- Covers a small drone's boards and holds its cameras, range sensors and radio.
- Datum: ground under the craft's centre; y aft, z up.
- Rests on the guard frame at z = 58; M2 threads at (±46.5, 0), (±19, ±81). Stay outside the duct mouths, radius 48.7 about (±63, ±52).
- Below z = 58, clear the ducts' outside, radius 50; the guard's two nose blocks, 27.2 mm apart; and the base plate's front edge at y = -79.
- Main camera: 19 mm square, 18 long, front at y = -94.5, axis z = 46.5; M2 side holes at y = -86, z = 42.5 and 50.5.
- Fisheye: 10.4 mm barrel at (0, -82, 74), tipped 40° forward from vertical; screws 15 apart.
- Range sensors: 11 x 14 mm boards looking left, right, aft and down; screws 5.5 apart.
- Radio: 24 x 34 mm, top at z = 78, screws at y = ±14; 2.4 GHz antennas inside.
- Cooling air leaves here; cables rise to z = 74.
- Loads: 30 g landing, 20 N on the chin.
- Height limit 95 mm. 150 a year.

Antennas inside rule out metal and carbon. PA12 passes radio, and powder printing makes the shell, camera frame and sensor seats as one piece, without the mould that their different directions would need.

The general wall is 1.3 mm. The camera hangs low, with only the down sensor under it, and meets obstacles, so its frame has two whole side walls, 1.5 mm thick and 17 mm deep. They run up into solid haunches by the front screws. The camera face sits 2.5 mm behind the nose.

A 3 mm flange lies on the guard, with spot faces that leave 1.3 mm under each screw head. Lips drop between the ducts. Pods on the flanks give the side sensors near-upright faces, and cheeks locate each sensor board. Six slots, 9 x 2.4 mm, open toward the rear rotors to let the air out. The crown reaches z = 85.

The model, in build123d:

```python
"""Canopy."""

import math
from build123d import *

ROTOR_X, ROTOR_Y = 63, 52
QUARTERS = [(1, -1), (-1, -1), (-1, 1), (1, 1)]  # front left, front right, rear right, rear left
ROTORS = [(sx * ROTOR_X, sy * ROTOR_Y) for sx, sy in QUARTERS]
WALL = 1.3  # printed shells
GAP = 0.3  # between printed pieces
M2_CLEAR = 2.4
M2_HEAD_ROOM = 4.6
UP = (Align.CENTER, Align.CENTER, Align.MIN)
DOWN = (Align.CENTER, Align.CENTER, Align.MAX)
RING_R = 50
RING_TOP = 58
WAIST_SCREW_X, END_SCREW_X, END_SCREW_Y = 46.5, 19, 81
COLUMNS = [(s * WAIST_SCREW_X, 0) for s in (1, -1)] + [(sx * END_SCREW_X, sy * END_SCREW_Y) for sx, sy in QUARTERS]
COLUMN_D = 7
WAIST_END = 50.5
TAIL_Y = 89
TAIL_CORNERS = [(25, 79), (22, 85), (12, TAIL_Y)]
FLANGE_Z, FLANGE_R, CROWN_Z = 61, 50.3, 85
NOSE_Y, NOSE_HALF, NOSE_BACK, CHIN_Z = -97, 13.3, -80, 24
CHIN = [(10.2, CHIN_Z), (11, 28), (NOSE_HALF, 32)]
RECESS_HALF, RECESS_Z = 11.8, (36, 59.5)
FLANK_STATIONS = (3, 7, 13, 26, 39, 52, 67, 80, 99)  # distance from the waist
FLANK = {  # height: half widths at those stations; the last two for the nose, then for the tail
    57: ((51, 42.6, 33.6, 21.8, 16, 14.3, 16.6), (19, 17), (21, 16)),
    64: ((44, 36.8, 28.8, 18.4, 13.2, 11.5, 12.6), (14, 12.2), (13.2, 10)),
    72: ((38.5, 32.3, 25, 15.3, 10.3, 8.6, 8.5), (9.3, 8.6), (8, 7.3)),
    79: ((35, 29.5, 22.6, 13.4, 8.5, 6.8, 6.8), (8.2, 8.2), (6.8, 7)),
    86: ((33, 27.5, 21, 12.3, 7.6, 6, 6.2), (7.8, 8), (6.4, 6.9)),
}
CROWN_HALF, CROWN_END, ROOF_FOOT = 21, 26.5, 42.5
BROW_Y, BROW_Z, VALLEY_Y, VALLEY_Z, TAIL_Z = 36.5, 84.3, 68, 76, 74.5
EYE_TILT, EYE_Y, EYE_Z, EYE_HOLE_D = 40, -82, 74, 11  # the tracking camera's place on the sloping nose
RAIL_IN, RAILS = 6.5, [(-60, 75), (-62, 77.5), (-79, 79.3), (-90.3, 68.3), (-87.8, 65.5)]  # two ribs guard its lens
POD_HALF, POD_X, POD_Z, POD_RIDGE_Z, POD_LEAN = 7.5, 37.4, 79.5, 83.5, 7
CREASE_R, POD_BLEND_R, POD_COVE_R, CHIN_R, CROWN_R, NOSE_R, TAIL_R, RAIL_R = 1.5, 2, 2.8, 0.6, 3, 2.5, 1.8, 0.8
SCREW_SEAT_Z = 59.3  # the canopy's screws sit in spot faces
GILL_WAYS, GILL, GILL_Z = (42, 46, 50), (9, 2.4), 68
CAMERA_W = 19
CAMERA_Y = -94.5
CAMERA_Z = 46.5
CAMERA_SCREW_Y, CAMERA_SCREW_DZ, CAMERA_SEAT_X = -86, 4, 11.5
EYE_DEPTH, EYE_SCREW_Y, PILOT_SMALL, PILOT_LARGE = 9, 7.5, 1.25, 1.7
RANGE_W = 11
RANGE_T = 1
RANGE_SCREW_X = 2.75
RANGE_EYE = 7.2
RANGE_WINDOW = (7.5, 4)
RANGE_STAND = 0.8
POD_SCREW_Z, TAIL_SCREW_Z, CHIN_SCREW_Y = 66.2, 61.4, -83.8
RADIO_Z = 78
RADIO_SCREW_Y = 14


def polar(radius, angle, centre=(0, 0)):
    return centre[0] + radius * math.cos(math.radians(angle)), centre[1] + radius * math.sin(math.radians(angle))


def both_sides(half):
    """A closed outline, symmetric about its first coordinate's zero, from one half of it."""
    return [*half, *[(-a, b) for a, b in reversed(half) if a]]


def toward(quarter, angle):
    """The heading from that quarter's rotor in toward the craft, at that angle from the line across it."""
    sx, sy = quarter
    return math.degrees(math.atan2(-sy * math.sin(math.radians(angle)), -sx * math.cos(math.radians(angle))))


def corners(sketch, inside):
    """The sharp inside or outside corners of a sketch."""
    face, found = sketch.face(), []
    for v in face.vertices():
        share = sum(face.is_inside((*polar(0.05, a + 3, (v.X, v.Y)), v.Z)) for a in range(0, 360, 15))
        if share >= 14 if inside else share <= 10:
            found.append(v)
    return found


def flank_room(tail, inset):
    """The air beside one quarter of the canopy; with an inset, it reaches to the inside of the wall."""
    with BuildPart() as air:
        for z, (widths, nose_end, tail_end) in FLANK.items():
            line = list(zip(widths + (tail_end if tail else nose_end), FLANK_STATIONS))
            if inset:
                ways = [math.atan2(b[0] - a[0], b[1] - a[1]) for a, b in zip([line[0], *line], [*line[1:], line[-1]])]
                line = [(x - inset * math.cos(w), y + inset * math.sin(w)) for (x, y), w in zip(line, ways)]
            with BuildSketch(Plane.XY.offset(z - inset / 2)):
                with BuildLine():
                    Spline(*line)
                    Polyline(line[-1], (70, line[-1][1]), (70, line[0][1]), line[0])
                make_face()
        loft()
    return air.part if tail else air.part.mirror(Plane.XZ)


def nose_slope(y):
    return EYE_Z + (y - EYE_Y) * math.tan(math.radians(EYE_TILT))


def hump(inset):
    """The canopy above its flange: the side view, the front view and the four hollow flanks."""
    foot = RING_TOP - inset / 2
    airs = [flank_room(tail, 1.15 * inset) for tail in (False, True)]
    with BuildPart() as body:
        with BuildSketch(Plane.YZ) as side:
            Polygon((NOSE_Y, 50), (TAIL_Y, 50), (TAIL_Y, TAIL_Z), (VALLEY_Y, VALLEY_Z), (BROW_Y, BROW_Z), (CROWN_END, CROWN_Z), (-CROWN_END, CROWN_Z), (-BROW_Y, BROW_Z),
                    (-VALLEY_Y, VALLEY_Z), (EYE_Y + 5.5, nose_slope(EYE_Y + 5.5)), (NOSE_Y, nose_slope(NOSE_Y)), align=None)
            if inset:
                offset(amount=-inset, kind=Kind.INTERSECTION)
            else:
                for corner, radius in (((NOSE_Y, nose_slope(NOSE_Y)), NOSE_R), ((EYE_Y + 5.5, nose_slope(EYE_Y + 5.5)), NOSE_R), ((TAIL_Y, TAIL_Z), TAIL_R)):
                    fillet(side.sketch_local.vertices().sort_by_distance(corner)[0], radius)
        extrude(amount=50, both=True)
        with BuildSketch(Plane.XZ):
            Polygon(*both_sides([(ROOF_FOOT - 1.3 * inset, foot), (CROWN_HALF - 1.3 * inset - 0.9, CROWN_Z + 1)]), align=None)
        extrude(amount=110, both=True, mode=Mode.INTERSECT)
        for air in airs:
            add([air, air.mirror(Plane.YZ)], mode=Mode.SUBTRACT)
    return body.part


def pod_face(z):
    return POD_X + (POD_Z - z) * math.tan(math.radians(POD_LEAN))


def pods(inset):
    """The wedge on each flank."""
    foot = FLANGE_Z - 1 - inset
    with BuildPart() as wedge:
        with BuildSketch(Plane.XZ):
            Polygon(*both_sides([(pod_face(foot) - inset, foot), (pod_face(POD_Z - inset) - inset, POD_Z - inset), (0, POD_RIDGE_Z - inset)]), align=None)
        extrude(amount=POD_HALF - inset, both=True)
        if not inset:
            fillet([e for e in wedge.edges() if e.center().Z > FLANGE_Z and abs(e.center().X) > 1], 1.2)
    return wedge.part


def pod_coves():
    """Each pod's face sweeps out into the ear below it."""
    with BuildPart() as cove:
        with BuildSketch(Plane.XZ) as section:
            Polygon(*both_sides([(WAIST_SCREW_X, RING_TOP + 1), (WAIST_SCREW_X, FLANGE_Z), (pod_face(FLANGE_Z), FLANGE_Z), (pod_face(POD_SCREW_Z), POD_SCREW_Z)]), align=None)
            fillet([section.vertices().sort_by_distance((s * pod_face(FLANGE_Z), FLANGE_Z))[0] for s in (1, -1)], POD_COVE_R)
        extrude(amount=POD_HALF - WALL, both=True)
        with Locations(*ROTORS):
            Cylinder(FLANGE_R + 1.1, CROWN_Z, align=UP, mode=Mode.SUBTRACT)
    return cove.part


EYE = Pos(0, EYE_Y, EYE_Z) * Rot(EYE_TILT, 0, 0)
RANGES = [*(Rot(0, 0, turn) * Pos(0, -pod_face(POD_SCREW_Z), POD_SCREW_Z) * Rot(90 - POD_LEAN, 0, 0) for turn in (90, -90)),  # left, right
          Pos(0, TAIL_Y, TAIL_SCREW_Z) * Rot(0, 0, 180) * Rot(90, 0, 0), Pos(0, CHIN_SCREW_Y, CHIN_Z) * Rot(180, 0, 0)]  # rear, down
RANGE_SCREWS = [place * Pos(s * RANGE_SCREW_X, 0) for place in RANGES for s in (1, -1)]
CAMERA_SCREWS = [Pos(s * CAMERA_SEAT_X, CAMERA_SCREW_Y, CAMERA_Z + k * CAMERA_SCREW_DZ) * Rot(0, 90 * s, 0) for s in (1, -1) for k in (1, -1)]


def canopy_room():
    """The hollow inside the canopy, less the bosses that stand in it."""
    inside, pod_rooms = hump(WALL), pods(WALL)
    with BuildPart() as room:
        add(inside)
        extrude(room.faces().sort_by(Axis.Z)[0], 3)
        add(pod_rooms)
        for s in (1, -1):  # the camera cage's walls run up whole into solid haunches, which lie on the guard frame and reach the front screws
            with Locations((s * (RECESS_HALF + END_SCREW_X / 2), NOSE_Y, RECESS_Z[0])):
                Box(END_SCREW_X, NOSE_BACK - NOSE_Y, CROWN_Z - RECESS_Z[0], align=(Align.CENTER, Align.MIN, Align.MIN), mode=Mode.SUBTRACT)
        with Locations((0, NOSE_Y - 1, RECESS_Z[0])):
            Box(2 * RECESS_HALF, NOSE_BACK - NOSE_Y + 2, RECESS_Z[1] - RECESS_Z[0], align=(Align.CENTER, Align.MIN, Align.MIN))
        with BuildSketch(Plane.XZ.offset(-NOSE_Y - WALL)):
            Polygon(*both_sides([(CHIN[0][0] - 1.5, CHIN_Z + WALL), (CHIN[1][0] - 1.5, CHIN[1][1] + 0.5), (RECESS_HALF, CHIN[2][1] + 0.5), (RECESS_HALF, RECESS_Z[0] - WALL)]), align=None)
        extrude(amount=NOSE_Y - NOSE_BACK)
        with Locations((0, CAMERA_Y + 1.5, RECESS_Z[0] - WALL - 1)):
            Box(2 * RECESS_HALF, NOSE_BACK - NOSE_Y, 3, align=(Align.CENTER, Align.MIN, Align.MIN))
        for s in (1, -1):  # cheeks that the camera is screwed to; the thin walls behind them spring to its width
            with Locations((s * (CAMERA_W / 2 + 2.5), CAMERA_SCREW_Y, CAMERA_Z)):
                Box(5, 7, 15, mode=Mode.SUBTRACT)
        with Locations(*[(x, y, RING_TOP - 5) for x, y in COLUMNS]):
            Cylinder(COLUMN_D / 2, 8, align=UP, mode=Mode.SUBTRACT)
        with Locations(EYE * Pos(0, EYE_SCREW_Y, -EYE_DEPTH), EYE * Pos(0, -EYE_SCREW_Y, -EYE_DEPTH)):
            Cylinder(2.2, EYE_DEPTH, align=UP, mode=Mode.SUBTRACT)
        with Locations((0, RADIO_SCREW_Y, RADIO_Z), (0, -RADIO_SCREW_Y, RADIO_Z)):
            Cylinder(2.5, CROWN_Z - RADIO_Z, align=UP, mode=Mode.SUBTRACT)
        with Locations(*[place * Pos(0, 0, -WALL - RANGE_STAND) for place in RANGES]):
            Box(RANGE_W + 3 * GAP, 5, WALL + RANGE_STAND, align=UP, mode=Mode.SUBTRACT)  # a seat for each range board
            with GridLocations(RANGE_W + 2 * GAP + WALL, 1, 2, 1), Locations((0, 0, -RANGE_T)):
                Box(WALL, 5, WALL + RANGE_STAND + RANGE_T, align=UP, mode=Mode.SUBTRACT)  # and cheeks that locate it
    return room.part


def canopy_flange():
    """The flat rim that lies on the guard frame between the ducts, with an ear for each screw."""
    with BuildPart() as flange:
        with BuildSketch(Plane.XY.offset(RING_TOP)) as plan:
            Polygon(*both_sides([(17, NOSE_Y + GAP), (17, -87), (22.5, -84.5), (25, -76), (WAIST_END, -20), (WAIST_END, 20), (26, 76), *TAIL_CORNERS[1:]]), align=None)
            with Locations(*ROTORS):
                Circle(FLANGE_R, mode=Mode.SUBTRACT)
            fillet(corners(plan, inside=False), 2)
        extrude(amount=FLANGE_Z - RING_TOP)
        fillet([e for e in flange.edges().group_by(Axis.Z)[-1] if e.center().Y < TAIL_Y], 1)
    return flange.part


shell, flange, wedges, coves, room = hump(0), canopy_flange(), pods(0), pod_coves(), canopy_room()
airs = flank_room(False, 0.1)
with BuildPart() as rails:
    with BuildSketch(Plane.YZ.offset(RAIL_IN)) as profile:
        Polygon(*RAILS, align=None)
        fillet(profile.vertices().sort_by(Axis.Y)[-1], 3)
        fillet(profile.vertices().sort_by(Axis.X)[0], 1.2)
    extrude(amount=2, dir=(1, 0, 0))
    fillet(rails.edges().filter_by(Axis.X, reverse=True).filter_by(lambda e: e.center().Z > nose_slope(e.center().Y) - 1), RAIL_R)
    add(airs, mode=Mode.SUBTRACT)
    mirror(about=Plane.YZ)
with BuildPart() as canopy:
    add(shell)
    fillet(canopy.edges().filter_by(Axis.Y).group_by(Axis.Z)[-1], CROWN_R)
    fillet([e for e in canopy.edges() if e.bounding_box().max.Z > FLANGE_Z + 1 and e.geom_type != GeomType.LINE], CREASE_R)
    rounded = canopy.part
    add(wedges)
    fillet([e for e in new_edges(rounded, wedges, combined=canopy.part) if e.bounding_box().max.Z > POD_SCREW_Z], POD_BLEND_R)
    add([flange, rails.part])
    add(coves)
    # the frame round the main camera, and the chin under it
    with BuildSketch(Plane.XZ.offset(-NOSE_Y)) as front:
        Polygon(*both_sides([*CHIN, (NOSE_HALF, RING_TOP + 1)]), align=None)
        fillet(front.vertices().filter_by_position(Axis.Y, 0, RECESS_Z[0]), 2)
    chin = extrude(amount=NOSE_Y - NOSE_BACK, mode=Mode.PRIVATE)
    add(chin.fillet(CHIN_R, [e for e in chin.edges().group_by(Axis.Y)[0] if e.center().Z < RING_TOP]))
    with Locations(EYE * Pos(0, 0, -2)):
        Cone(EYE_HOLE_D / 2 + 1.8, EYE_HOLE_D / 2 + 0.9, 2, align=UP)
    add(room, mode=Mode.SUBTRACT)
    with BuildSketch(Plane.YZ):  # the sill under the camera is bevelled
        Polygon((NOSE_Y - 1, RECESS_Z[0] - 2), (NOSE_Y + 1.2, RECESS_Z[0] + 0.2), (NOSE_Y - 1, RECESS_Z[0] + 0.2), align=None)
    extrude(amount=RECESS_HALF, both=True, mode=Mode.SUBTRACT)
    # lips that drop between the ducts
    with BuildSketch(Plane.XY.offset(RING_TOP + 2.5)):
        with Locations(*ROTORS):
            Circle(FLANGE_R + 2.1)
        with Locations(*ROTORS):
            Circle(FLANGE_R + 0.1, mode=Mode.SUBTRACT)
        with GridLocations(1, 2 * ROTOR_Y, 1, 2):
            Rectangle(40, 14, mode=Mode.INTERSECT)
    extrude(amount=-4.5)
    with Locations(*[(x, y, SCREW_SEAT_Z) for x, y in COLUMNS]):
        Cylinder(M2_CLEAR / 2, 3, align=DOWN, mode=Mode.SUBTRACT)
        Cylinder(M2_HEAD_ROOM / 2 - 0.1, 4, align=UP, mode=Mode.SUBTRACT)
    with Locations(EYE):
        Cylinder(EYE_HOLE_D / 2, 2 * EYE_DEPTH + 1, mode=Mode.SUBTRACT)
    with Locations(EYE * Pos(0, EYE_SCREW_Y, -EYE_DEPTH), EYE * Pos(0, -EYE_SCREW_Y, -EYE_DEPTH)):
        Cylinder(PILOT_SMALL / 2, 5.8, align=UP, mode=Mode.SUBTRACT)
    with Locations((0, RADIO_SCREW_Y, RADIO_Z), (0, -RADIO_SCREW_Y, RADIO_Z)):
        Cylinder(PILOT_LARGE / 2, 6, align=UP, mode=Mode.SUBTRACT)
    with Locations(*CAMERA_SCREWS):
        Cylinder(M2_CLEAR / 2, 3, align=DOWN, mode=Mode.SUBTRACT)
        Cylinder(M2_HEAD_ROOM / 2, 3, align=UP, mode=Mode.SUBTRACT)
    with Locations(*RANGE_SCREWS):
        CounterSinkHole(1.1, 2.3, 3, counter_sink_angle=90)
    with Locations(*[place * Pos(0, RANGE_EYE, 1) for place in RANGES]):
        Box(*RANGE_WINDOW, WALL + 1.5, align=DOWN, mode=Mode.SUBTRACT)
    with BuildSketch(*[Plane(Location((s * ROTOR_X, ROTOR_Y, GILL_Z), toward((s, 1), way)) * Rot(0, 90, 0)).offset(RING_R) for s in (1, -1) for way in GILL_WAYS]):
        SlotOverall(*GILL)
    extrude(amount=7, mode=Mode.SUBTRACT)

result = canopy.part
```
